This housing is a robot's elbow. Measured from the elbow axis and the arm's middle plane, a reducer bolts to its right side, 95 mm out (220 mm spigot, sixteen M12 on 324), and that reducer's motor to its left, 105 mm out (180 spigot, four M12 on 215). The wrist's drive line runs 55 mm below the axis. On it, the wrist tube meets a face 270 mm ahead (180 pilot, twenty M10 on 246), a drive tube's 85 × 10 mm bearing sits 245 mm behind, and a 540 × 200 mm motor plate stands upright 310 mm behind, its two belts running in front of it. Cable clamps and a valve bracket go on top and on the left. The load is 150 kg, up to 1.38 m ahead of the front face; the drive gives 11 kNm, and an end-stop crash 22 kNm. Weight here costs payload. We build 1,500 a year in splashed halls.

Weight decides the material: A356, sand cast round an inner core, since the room inside is wider than its openings. The room's walls are 13 mm, and about 11 where the underside slopes most. A 20 mm web crosses the housing 245 mm behind the axis. It carries the drive tube's bearing and closes off a belt room of 500 × 150 mm, which the motor plate covers.

The threads of the main joints go at least two diameters deep in this alloy: 27 mm for M12, 25.5 for M10. The wrist tube's joint is lightly loaded at rest. The load's 2.03 kNm pulls the worst screw with 2 × 2,030 / (20 × 0.123) = 1.7 kN. A crash at the elbow brings at most its whole 22 kNm here, and so 17.9 kN. The joint stays shut, as each M10 is tightened to about 27 kN.

The reducer's joint is loaded hardest. In plain threads, sixteen M12 at about 39 kN each, with a friction of 0.15, would hold 15 kNm at 162 mm radius. That would cover the drive's 11 but fall 7 short of a crash's 22, in which the reducer would slip round on its face. Its sixteen threads are therefore cut wider, for steel wire inserts M12, 24 mm long and set 1 mm below the face. In these, screws of grade 12.9 are tightened fully, to about 67 kN each, and hold 26 kNm. After a crash the joint must still be inspected.

All main faces are milled, and pads on top and on the left take clamps and bracket.

CAD program (build123d, mm):

```python
"""Arm housing."""

import math
from collections import namedtuple
from functools import cache
from build123d import *

FOREARM_DROP = 55
PITCH = {3: 0.5, 4: 0.7, 5: 0.8, 6: 1, 8: 1.25, 10: 1.5, 12: 1.75, 16: 2, 20: 2.5, 24: 3}
CLEAR = {3: 3.4, 4: 4.5, 5: 5.5, 6: 6.6, 8: 9, 10: 11, 12: 13.5, 16: 17.5, 24: 26}
LEAD_IN = 1
ALLOY_FIT = 0.00035
BONDED, BOND_GAP = ("61810", "61813", "61819"), 0.06  # thin outer rings don't bear that fit, and are bonded in
STOCK, BLEND = 4, 8  # castings: left on for machining; radius where two forms meet
DOWEL_D = 8


def on_x(x, y=0, z=0, way=1):
    return Plane((x, y, z), (0, 0, 1), (way, 0, 0))


def on_y(y, x=0, z=0, way=1):
    return Plane((x, y, z), (1, 0, 0), (0, way, 0))


def on_z(z, x=0, y=0, way=1):
    return Plane((x, y, z), (1, 0, 0), (0, 0, way))


def polar(radius, angle):
    return radius * math.cos(math.radians(angle)), radius * math.sin(math.radians(angle))


def ring(radius, count):
    """A bolt circle that straddles its plane's x axis."""
    return [polar(radius, (k + 0.5) * 360 / count) for k in range(count)]


def grid(a, b):
    return [(u, v) for u in (-a, a) for v in (-b, b)]


Holes = namedtuple("Holes", "kind face spots d depth seat pitch", defaults=(None, None))
CENTRE = [(0, 0)]
Reducer = namedtuple("Reducer", "flange_r flange_t body_r length spigot_r spigot ring_r ring_n ring_m carrier_r out_r out_n out_m pilot_r ratio")
R3 = Reducer(180, 45, 140, 125, 110, 10, 162, 16, 12, 122, 97, 12, 16, 50, 210)
Motor = namedtuple("Motor", "side flange_t stator brake cap spigot_r bolt_r bolt shaft_r shaft key torque plug")
MAIN = Motor(190, 16, 170, 50, 58, 90, 107.5, 12, 16, 58, 10, 27, 40)
ELBOW_Y = -95
ARM_REAR_X, ARM_FRONT_X, ARM_FLANGE_R, ARM_BOLT_R, ARM_PILOT_R, A3_MOTOR_Y = -310, 270, 136, 123, 90, 105
ARM_ROWS = [(-314, -102, 102, -326, 216, 5), (-230, -102, 102, -318, 210, 5), (-110, -94, 96, -250, 184, 4), (10, -90, 94, -212, 158, 3.4), (130, -96, 98, -180, 100, 2.7), (244, -106, 106, -161, 51, 2)]
ARM_WALL, ARM_WEB_X = 13, -245
MOTOR_PITCH = 184
BELT_ROOM = (500, 150, 40)
PLATE_SPOTS, SLIDE_SPOTS = [*grid(60, 87), (0, 87), (0, -87)], grid(25, 85)
ARM_HOLDERS = [(205, -10, 96), (-200, 40, 214)]  # pads on top
BRACKET_PAD = (175, A3_MOTOR_Y, -60)
BEARINGS = {"6004": (20, 42, 12), "6804": (20, 32, 7), "6206": (30, 62, 16), "61909": (45, 68, 12), "61810": (50, 65, 7), "61813": (65, 85, 10), "61819": (95, 120, 13)}


def earth_holes(face, spots):
    """Each in a spot face that is kept free of paint."""
    return Holes("tap", face, spots, 6, 12, (22, 2))


INSERT_D = 14.27  # of the thread that takes a wire insert M12
ARM_A3_HOLES = Holes("tap", on_y(ELBOW_Y, way=-1), ring(R3.ring_r, R3.ring_n), INSERT_D, 27, pitch=PITCH[12])  # for inserts 24 long, so that the screws can be tightened fully
ARM_A3_DOWEL = Holes("ream", ARM_A3_HOLES.face, [(R3.ring_r, 0)], DOWEL_D, 11)
ARM_MOTOR_HOLES = Holes("tap", on_y(A3_MOTOR_Y), ring(MAIN.bolt_r, 4), 12, 27)
ARM_FIXTURE_HOLES = Holes("through", ARM_MOTOR_HOLES.face.offset(STOCK), ring(75, 8), CLEAR[6], 41)  # for the milling fixture
ARM_FIXTURE_SEATS = ARM_FIXTURE_HOLES._replace(kind="blind", d=16, depth=16)
ARM_WEB_HOLES = Holes("through", on_x(ARM_WEB_X, 0, -FOREARM_DROP, -1), grid(60, 20) + grid(46, 44), CLEAR[6], 21)  # for the milling fixture
ARM_FRONT_HOLES = Holes("tap", on_x(ARM_FRONT_X, 0, -FOREARM_DROP), ring(ARM_BOLT_R, 20), 10, 25.5)
ARM_FRONT_DOWEL = Holes("ream", ARM_FRONT_HOLES.face, [(ARM_BOLT_R, 0)], DOWEL_D, 11)
ARM_REAR_HOLES = Holes("tap", on_x(ARM_REAR_X, 0, -FOREARM_DROP, -1), PLATE_SPOTS + [(x + s * MOTOR_PITCH, y) for s in (1, -1) for x, y in SLIDE_SPOTS], 8, 21)
ARM_REAR_DOWELS = Holes("ream", ARM_REAR_HOLES.face, [(30, 87), (-30, -87)], DOWEL_D, 11)
ARM_HOLDER_HOLES = [Holes("tap", on_z(z, x, y), CENTRE, 12, 17) for x, y, z in ARM_HOLDERS]
ARM_EARTH_HOLE = earth_holes(on_y(A3_MOTOR_Y - 1), [(-112, 0)])
ARM_BRACKET_HOLES = Holes("tap", on_y(BRACKET_PAD[1], BRACKET_PAD[0], BRACKET_PAD[2]), [(0, -25), (0, 25)], 8, 16)


def outline(points, radius=0):
    """A closed outline whose corners are rounded by radius, or by as much as their sides allow; a point's third number is a radius of its own."""
    corners, radii = zip(*((Vector(x, y), own[0] if own else radius) for x, y, *own in points))
    if not radius:
        return Face(Wire.make_polygon(corners))
    arcs = []
    for before, corner, after, radius in zip(corners[-1:] + corners, corners, corners[1:] + corners[:1], radii):
        a, b = (before - corner).normalized(), (after - corner).normalized()
        half = math.radians(a.get_angle(b)) / 2
        leg = min(radius / math.tan(half) ** 0.5 if half < 1.3 else 6 * radius, 0.45 * (before - corner).length, 0.45 * (after - corner).length) * (corner.X != 0)
        arcs.append((corner + a * leg, corner + (a + b).normalized() * leg * (1 - math.sin(half)) / math.cos(half), corner + b * leg))
    edges = [Edge.make_three_point_arc(*arc) for arc in arcs if arc[0] != arc[2]]
    return Face(Wire(edges + [Edge.make_line(a[2], b[0]) for a, b in zip(arcs, arcs[1:] + arcs[:1])]))


def turned(section, plane=Plane.XY, mode=Mode.ADD, radius=0):
    """Revolves a section of (radius, height) points about the plane's normal."""
    revolve(Plane(plane.origin, plane.x_dir, -plane.y_dir) * outline(section, radius), Axis(plane.origin, plane.z_dir), mode=mode)


def rod(radius, start, end, plane=Plane.XY, mode=Mode.ADD):
    with Locations(plane.offset((start + end) / 2)):
        Cylinder(radius, abs(end - start), mode=mode)


def boss(radius, depth, plane, rise=0, draft=1 / 16):
    """A cast boss with draft and a rounded edge, from the plane down into the body."""
    turned([(0, rise), (radius, rise), (radius + depth * draft, -depth), (0, -depth)], plane, radius=2)


def prism(face, plane, start, end, mode=Mode.ADD):
    extrude(plane.offset(start) * face, end - start, dir=plane.z_dir, mode=mode)


def oblong(a, b, radius=0, at=(0, 0)):
    with BuildSketch() as sketch, Locations(at):
        RectangleRounded(a, b, radius) if radius else Rectangle(a, b)
    return sketch.face()


def section(u0, u1, v0, v1, fullness):
    """A rounded section between an ellipse and a rectangle."""
    reach = lambda angle: sum(abs(c) ** fullness for c in polar(1, angle)) ** (-1 / fullness)
    points = [((u0 + u1 + (u1 - u0) * u) / 2, (v0 + v1 + (v1 - v0) * v) / 2, 0) for u, v in (polar(reach(a), a) for a in range(45, 405, 15))]
    return Face(Wire([Edge.make_spline([Vector(p) for p in points], periodic=True, parameters=list(range(len(points) + 1)))]))


def lofted(rows, plane, wall=0, mode=Mode.ADD):
    """Lofts the rows along the plane's normal; with a wall it gives the room inside, which runs out at both ends."""
    past = {0: -bool(wall), len(rows) - 1: bool(wall)}
    loft([plane.offset(at + past.get(k, 0)) * section(u0 + wall, u1 - wall, v0 + wall, v1 - wall, n) for k, (at, u0, u1, v0, v1, n) in enumerate(rows)], mode=mode)


def bore(radius, depth, plane):
    """A machined seat with its lead-in."""
    turned([(0, STOCK), (radius + LEAD_IN, STOCK), (radius + LEAD_IN, 0), (radius, -LEAD_IN), (radius, -depth), (0, -depth)], plane, Mode.SUBTRACT)


def alloy_seat(d):
    return round(d * (1 - ALLOY_FIT), 3)


def bearing_seat(name):
    _, d, width = BEARINGS[name]
    return (d + BOND_GAP if name in BONDED else alloy_seat(d)) / 2, width


def faced(radius, plane, height=STOCK + 1):
    rod(radius, 0, height, plane, Mode.SUBTRACT)


def pitch_of(holes):
    return holes.pitch or PITCH[holes.d]


def pilot_hole(holes):
    """Diameter and depth of the drill that goes before a tap or reamer."""
    if holes.kind == "tap":
        return round(holes.d - pitch_of(holes) + 0.001, 1), holes.depth + 2 * pitch_of(holes)
    return (holes.d - 0.15, holes.depth + 1) if holes.kind == "ream" else (holes.d, holes.depth)


def places(holes):
    return [holes.face.location * Pos(*spot) for spot in holes.spots]


def drilled(*sets):
    for holes in sets:
        r = holes.d / 2
        top = [(0, holes.seat[1]), (holes.seat[0] / 2, holes.seat[1]), (holes.seat[0] / 2, 0)] if holes.seat else [(0, 0)]
        end = [(r, -holes.depth), (0, -holes.depth)]
        if "through" not in holes.kind:
            d, depth = pilot_hole(holes)
            end = [*([(r, -holes.depth), (d / 2, -holes.depth), (d / 2, -depth)] if holes.kind == "tap" else [(r, -depth)]), (0, -depth - d / 2 * math.tan(math.radians(31 if holes.kind == "blind" else 20)))]
        cutter = Solid.revolve(Plane.XZ * outline([*top, (r, 0), *end]), 360, Axis.Z)
        with Locations(*places(holes)):
            add(cutter, mode=Mode.SUBTRACT)


HUB = on_y(0, way=-1)
SHAFT_LINE = on_x(0, 0, -FOREARM_DROP)


def arm_room():
    with BuildPart() as room:
        lofted(ARM_ROWS, Plane.YZ, ARM_WALL)
        split(bisect_by=on_x(ARM_WEB_X + 20), keep=Keep.TOP)
        turned([(0, 120), (196, 120), (184, 56), (0, 56)], HUB, Mode.SUBTRACT, 6)
        turned([(0, 120), (134, 120), (126, 70), (0, 70)], on_y(0), Mode.SUBTRACT, 6)
        for x, y, z in ARM_HOLDERS:
            rod(18, -32, 0, on_z(z, x, y), Mode.SUBTRACT)
        prism(oblong(40, 84, 12), ARM_BRACKET_HOLES.face, -24, 0, Mode.SUBTRACT)
        rod(ARM_PILOT_R - STOCK, 230, ARM_FRONT_X + 10, SHAFT_LINE)
        rod(38, ARM_WEB_X - 10, ARM_WEB_X + 30, SHAFT_LINE)
        prism(oblong(*BELT_ROOM), SHAFT_LINE, ARM_REAR_X - 10, ARM_WEB_X)
    return room.part


@cache
def arm_casting():
    with BuildPart() as casting:
        lofted(ARM_ROWS, Plane.YZ)
        turned([(0, 99), (182, 99), (185, 50), (150, -10), (0, -10)], HUB, radius=6)
        fillet(casting.edges(Select.NEW), BLEND)
        boss(128, 50, ARM_MOTOR_HOLES.face, STOCK)
        fillet(casting.edges(Select.NEW), BLEND)
        turned([(0, 222), (100, 222), (112, 236), (ARM_FLANGE_R, 238), (ARM_FLANGE_R, ARM_FRONT_X + STOCK), (0, ARM_FRONT_X + STOCK)], SHAFT_LINE, radius=3)
        for x, y, z in ARM_HOLDERS:
            boss(22, 45, on_z(z, x, y))
        prism(oblong(40, 84, 12), ARM_BRACKET_HOLES.face, -30, 3)
        add(arm_room(), mode=Mode.SUBTRACT)
        rod(R3.spigot_r - STOCK, 40, 110, HUB, Mode.SUBTRACT)
        rod(60, 40, 120, on_y(0), Mode.SUBTRACT)
    return casting.part


with BuildPart() as arm:
    add(arm_casting())
    faced(186, ARM_A3_HOLES.face, 15)
    bore(R3.spigot_r, R3.spigot + 1, ARM_A3_HOLES.face)
    faced(134, ARM_MOTOR_HOLES.face)
    bore(MAIN.spigot_r, 5, ARM_MOTOR_HOLES.face)
    faced(48, ARM_BRACKET_HOLES.face)
    faced(ARM_FLANGE_R + 5, ARM_FRONT_HOLES.face)
    bore(ARM_PILOT_R, 10, ARM_FRONT_HOLES.face)
    faced(300, ARM_REAR_HOLES.face)
    bore(*bearing_seat("61813"), on_x(ARM_WEB_X, 0, -FOREARM_DROP, -1))
    drilled(ARM_A3_HOLES, ARM_A3_DOWEL, ARM_MOTOR_HOLES, ARM_FRONT_HOLES, ARM_FRONT_DOWEL, ARM_REAR_HOLES, ARM_REAR_DOWELS, ARM_BRACKET_HOLES, ARM_EARTH_HOLE, *ARM_HOLDER_HOLES, ARM_FIXTURE_SEATS, ARM_FIXTURE_HOLES, ARM_WEB_HOLES)

result = arm.part
```
